The wrist of a tethered glove opens by a slit at the little-finger edge, so that the hand can go in. A flap of hook tape closes it, and needs something on the palm side to grip.

1. The seat is a non-stretch wrist band, 1 mm thick and 18 to 21 mm high where the flap lies, on a wrist about 65 × 42 mm.
2. Angles are measured about the hand's axis from the little-finger edge, which is 0°. The flap lies over the palm side from 0° to 99°, 1.5 mm inside the band's upper and lower edges.
3. Worst load: a 50 N tug on the tether, taken as shear in the closure.
4. The wearer opens and closes it with one hand, every session.
5. The flap lies on top, so keep the stack under 1 mm.

Twenty are needed each year.

Hook tape grips loop tape, so the patch is 0.5 mm loop tape, cut flat by laser, curved to the wrist and sewn to the band.

It starts at the side seam and runs to 102°, which is 3° beyond the flap's end. That is only about 1.2 mm of arc, too little for a flap that is closed with one hand: drawn further round, its end lies on bare webbing, which does not hold it. Before it is made, the patch must run on to 115°, about 6 mm beyond the flap's end. The flap is as high as the patch, so it must also be laid on straight: more than 1.5 mm askew, its hooks pass the band's edge and can scratch the skin. Its edges stay 1.5 mm inside those of the band, above and below, which leaves a height of 15 to 18 mm.

The lap is about 56 × 16 mm, close to 900 mm². A 50 N tug in shear is then 0.06 N/mm². That is a moderate load for hook and loop, but the grip falls with wear and should be tested on used tape.

The model, in FreeCAD:

```python
"""Loop patch. Loop tape on the front of the wrist base

X is the hand's axis, toward the fingertips. Angles count from 43 degrees to the back of the little-finger edge:
the brief's 0 degrees, where the patch starts, is 43 here, and its 102 is 145."""

import math
import FreeCAD as App
import Part
from FreeCAD import Vector

X, Y, Z = Vector(1, 0, 0), Vector(0, 1, 0), Vector(0, 0, 1)


def frame(origin, lean, pitch, roll):
    """X runs toward the fingertips, Z out of the palm side, Y toward the little finger."""
    axes = App.Rotation(Vector(0, 0, 1), Vector(-1, 0, 0), Vector(0, -1, 0))
    return App.Placement(Vector(*origin), App.Rotation(Y, -lean) * App.Rotation(X, pitch) * axes * App.Rotation(X, -roll))


def offset(plane, distance):
    """The plane, moved along its normal."""
    return plane * App.Placement(Vector(0, 0, distance), App.Rotation())


HAND = frame((0, 12, 20), 15, -8, 20)
CLOTH, WEBBING = 0.5, 1  # straps and tape; bands round palm and wrist
LAY = 0.05  # between layers that are sewn or bonded
PALM_ROWS = [(-36, -16, 45, -21, 21, 2.3, 0), (-12, -26, 39, -21, 21, 2.4, 0), (8, -44, 34, -20, 22, (3, 2.6), 0), (30, -64, 29, -18, 21, (3.6, 3), 0),
             (50, -77, 22, -17, 17, (3.8, 3.2), 0), (68, -85, 14, -16, 13, (3.8, 3.2), 0), (101, -87, 0, -14, 9, 3, 0)]
PALM_END = 16  # length of the dome
CUFF = App.Placement(Vector(0, -10, 29), App.Rotation(Z, Vector(0.08, 0, 1)))  # upper edge of the cuff band
CUFF_WIDE = 11
FLAP = App.Placement(Vector(), App.Rotation(X, -43))
LOOP_PATCH_SPAN = (0, 145)
FLAP_INSET = 1.5  # from the edges of the wrist base


def spline(points, start, end):
    """A cubic curve through the points at even parameters, with these derivatives at its ends."""
    last = len(points) - 1
    poles = [points[0], points[0] + start / 3, *points[1:-1], points[-1] - end / 3, points[-1]]
    for _ in range(60):
        for k in range(1, last):
            a, b, c = (3, 7, 2) if k == 1 else (2, 7, 3) if k == last - 1 else (2, 8, 2)
            poles[k + 1] = (points[k] * 12 - poles[k] * a - poles[k + 2] * c) / b
    curve = Part.BSplineCurve()
    curve.buildFromPolesMultsKnots(poles, [4] + [1] * (last - 1) + [4], [float(k) for k in range(last + 1)], False, 3)
    return curve.toShape()


def section(x, y0, y1, z1, power, mid, slope):
    """The palm half's outline across X at x: y0 to y1 wide at height mid, up to z1. power: 2 an ellipse, 6 nearly square."""
    y, half, high = (y0 + y1) / 2, (y1 - y0) / 2, z1 - mid
    lean = min(slope * abs(high), 0.6 * half)
    fine = []
    for k in range(201):
        t = k * math.pi / 200
        r = abs(math.sin(t)) ** (2 / power) if 0 < k < 200 else 0
        fine.append(Vector(x, y + (half - lean * r) * math.copysign(abs(math.cos(t)) ** (2 / power), math.cos(t)), mid + high * r))
    run = [0]
    for a, b in zip(fine, fine[1:]):
        run.append(run[-1] + (b - a).Length)
    points, i = [fine[0]], 0
    for k in range(1, 12):
        s = run[-1] * k / 12
        while run[i + 1] <= s:
            i += 1
        points.append(fine[i] + (fine[i + 1] - fine[i]) * ((s - run[i]) / (run[i + 1] - run[i])))
    points.append(fine[-1])
    start, end = [Vector(0, -lean, way * high).normalize() * (run[-1] / 12) for way in (1, -1)]
    return Part.Wire([spline(points, start, end), Part.makeLine(points[-1], points[0])])


def domed(row, depth):
    """Rows that close an end over depth."""
    x, y0, y1, z0, z1, n, mid = row
    y = (y0 + y1) / 2
    return [(x - depth * (1 - math.sqrt(1 - f * f)), y + (y0 - y) * f, y + (y1 - y) * f, mid + (z0 - mid) * f, mid + (z1 - mid) * f, n, mid)
            for f in (1, 0.99, 0.97, 0.93, 0.87, 0.8, 0.7, 0.6, 0.5, 0.4, 0.3, 0.2, 0.12)]


def even(rows, count):
    """Rows at even steps, on curves that pass through the given ones and never overshoot them."""
    flat = [(*r[:5], *(r[5] if isinstance(r[5], tuple) else (r[5], r[5])), r[6]) for r in rows]
    steps = [math.hypot(b[0] - a[0], max(abs(v - u) for u, v in zip(a[1:5], b[1:5]))) for a, b in zip(flat, flat[1:])]
    rates = [[(v - u) / h for u, v in zip(a, b)] for a, b, h in zip(flat, flat[1:], steps)]
    slopes = [rates[0], *([2 * p * q / (p + q) if p * q > 0 else 0 for p, q in zip(a, b)] for a, b in zip(rates, rates[1:])), rates[-1]]
    out = []
    for i in range(count):
        s, k = i * sum(steps) / (count - 1), 0
        while k < len(steps) - 1 and s > steps[k]:
            s, k = s - steps[k], k + 1
        t, h = s / steps[k], steps[k]
        r = [(1 + 2 * t) * (1 - t) ** 2 * a + t * (1 - t) ** 2 * h * p + t * t * (3 - 2 * t) * b + t * t * (t - 1) * h * q
             for a, b, p, q in zip(flat[k], flat[k + 1], slopes[k], slopes[k + 1])]
        out.append((*r[:5], (r[5], r[6]), r[7]))
    return out


def body(rows, depth, end, past=0.0):
    """The palm half of a solid along X through rows, depth under their surface (over it, if negative).
    end: length of the dome that closes it. past: it runs so far beyond its open end and its side seam, to hollow another."""
    near = [(rows[max(k - 1, 0)], rows[min(k + 1, len(rows) - 1)]) for k in range(len(rows))]
    rows = [(r[0], *(r[i] + depth * math.hypot(1, (b[i] - a[i]) / (b[0] - a[0])) * (1 if i % 2 else -1) for i in range(1, 5)), *r[5:])
            for r, (a, b) in zip(rows, near)]
    rows = rows[:-1] + domed((rows[-1][0] - depth, *rows[-1][1:]), end - depth)
    rows = even(rows, 24)
    a, b = rows[:2]
    rows[0] = (*(u + (u - v) * past / abs(a[0] - b[0]) for u, v in zip(a[:5], b[:5])), *a[5:])
    sections = [section(x, y0, y1, z1, n[0], mid - past, 0.03) for x, y0, y1, z0, z1, n, mid in rows]
    return Part.makeLoft(sections, True, False, False, 8)


def layer(rows, under, thick, end):
    """Half a skin of that thickness, its outside so far under the surface of rows."""
    return body(rows, under, end).cut(body(rows, under + thick, end, 0.2))


def in_hand(plane):
    return HAND.inverse() * plane


def above(plane):
    """A block that fills the space on the plane's upper side."""
    return Part.makeBox(400, 400, 400, Vector(-200, -200, 0)).transformed(plane.toMatrix())


def wrist_band(low, high, under, thick):
    band = layer(PALM_ROWS, -under - LAY - thick, thick, PALM_END)
    return band.common(above(in_hand(low))).cut(above(in_hand(high)))


under = WEBBING + LAY
thick = CLOTH
start, end = LOOP_PATCH_SPAN

band = wrist_band(offset(App.Placement(), FLAP_INSET), offset(CUFF, -CUFF_WIDE - FLAP_INSET), under, thick)
tape = band.transformed(FLAP.inverse().toMatrix())
tape = tape.common(above(App.Placement(Vector(), App.Rotation(X, start))))
tape = tape.cut(above(App.Placement(Vector(), App.Rotation(X, end))))

result = tape
Part.show(result)
```
